Please design the side support for the wall at the tail of a two-deck pallet vehicle. One goes inside each side plate, 60 a year in all, and the wall with its tall partition rests on the pair.

Use the tail plate's inner face as datum, measuring forward, with heights from the floor. Screws come through 9 mm holes in the side plate at (175.2, 365), (30.2, 365), (85.2, 605) and (85.2, 631). The wall's front face is at 112.7 mm. Its top plate rests at 650 mm. A lug for the hold-down screws, 62 mm long and centred at 55.2 mm, sits on the support's inner face with its top at that height.

The side plate reaches 195 mm forward up to 450 mm high, but only 165 mm above 490 mm; the support should not show past it. The tail plate is welded in its corner. Leaning crates push with 250 N per side, 2,005 mm up, fore or aft.

Four screws spread over 145 mm by 266 mm make this an easy joint if one stiff plate connects them. It is laser-cut from 7.94 mm S235, with the four holes tapped M8, and coated together with its welded lug.

The push makes 250 × (2.005 − 0.4915) = 378 N m about the screws' centre. The furthest screw, 150 mm away, takes 378,000 × 150 / 75,170 = 0.75 kN.

The outline is a boot. The upright ends at the wall's front face, 112.7 mm from the datum, and its top edge at 650 mm carries the wall's top plate. The foot reaches forward to 190 mm to include the front screw. A slope joins the two and stays behind the side plate's edge all the way. At the rear the plate stops 8 mm short of the tail plate, which leaves room for the weld in that corner. The lower edge is at 345 mm, 20 mm below the screws.

CAD program (FreeCAD, mm):

```python
"""End wall cheek. y runs toward the tail, and the tail plate's inner face lies at y = 3265.24; z is the height from the floor, and x = 0 is the middle of the plate's thickness."""

import math
import FreeCAD as App
import Part
from FreeCAD import Vector

T5 = 4.76
T8 = 7.94
WALL_TOP = 658
TAIL = 3270
DECK_TO = 3070
DIVIDER_Y, BAY_PITCH, BAY_HALF = 2040, 1170, 445
BAYS = {"front": DIVIDER_Y - BAY_PITCH / 2, "rear": DIVIDER_Y + BAY_PITCH / 2}
WALL_HALF = 57.5
BASE_HALF = BAY_PITCH / 2 - BAY_HALF
LEDGE = BASE_HALF - WALL_HALF
END_FACE = BAYS["rear"] + BAY_HALF + LEDGE
HOUSING_SCREWS = {"divider": [(DIVIDER_Y - 98, 362), (DIVIDER_Y + 98, 362)], "front wall": [(862, 618), (862, 592), (904, 597)], "end wall": [(3090, 365), (3235, 365), (3180, 605), (3180, 631)]}


def outline(points):
    """A face through corners (u, v) or (u, v, radius)."""
    spots, ends = [Vector(-T8 / 2, p[0], p[1]) for p in points], []
    for k, p in enumerate(spots):
        r = points[k][2] if len(points[k]) > 2 else 0
        if not r:
            ends.append((p,))
            continue
        a = (spots[k - 1] - p).normalize()
        b = (spots[(k + 1) % len(spots)] - p).normalize()
        half = a.getAngle(b) / 2
        middle = (a + b).normalize()
        ends.append((p + a * (r / math.tan(half)), p + middle * (r / math.sin(half) - r), p + b * (r / math.tan(half))))
    edges = []
    for this, after in zip(ends, ends[1:] + ends[:1]):
        if len(this) == 3:
            edges.append(Part.Arc(*this).toShape())
        edges.append(Part.LineSegment(this[-1], after[0]).toShape())
    return Part.Face(Part.Wire(edges))


def circles(d, points):
    return [Part.makeCylinder(d / 2, T8, Vector(-T8 / 2, y, z), Vector(1, 0, 0)) for y, z in points]


def wall_cheek(corners, screws):
    cheek = outline(corners).extrude(Vector(T8, 0, 0))
    return cheek.cut(circles(8, screws))


rear = TAIL - T5 - 8

result = wall_cheek([(DECK_TO + 5, 345, 4), (rear, 345, 4), (rear, WALL_TOP - T8), (END_FACE, WALL_TOP - T8), (END_FACE, 490, 10), (DECK_TO + 5, 400, 10)], HOUSING_SCREWS["end wall"])
Part.show(result)
```
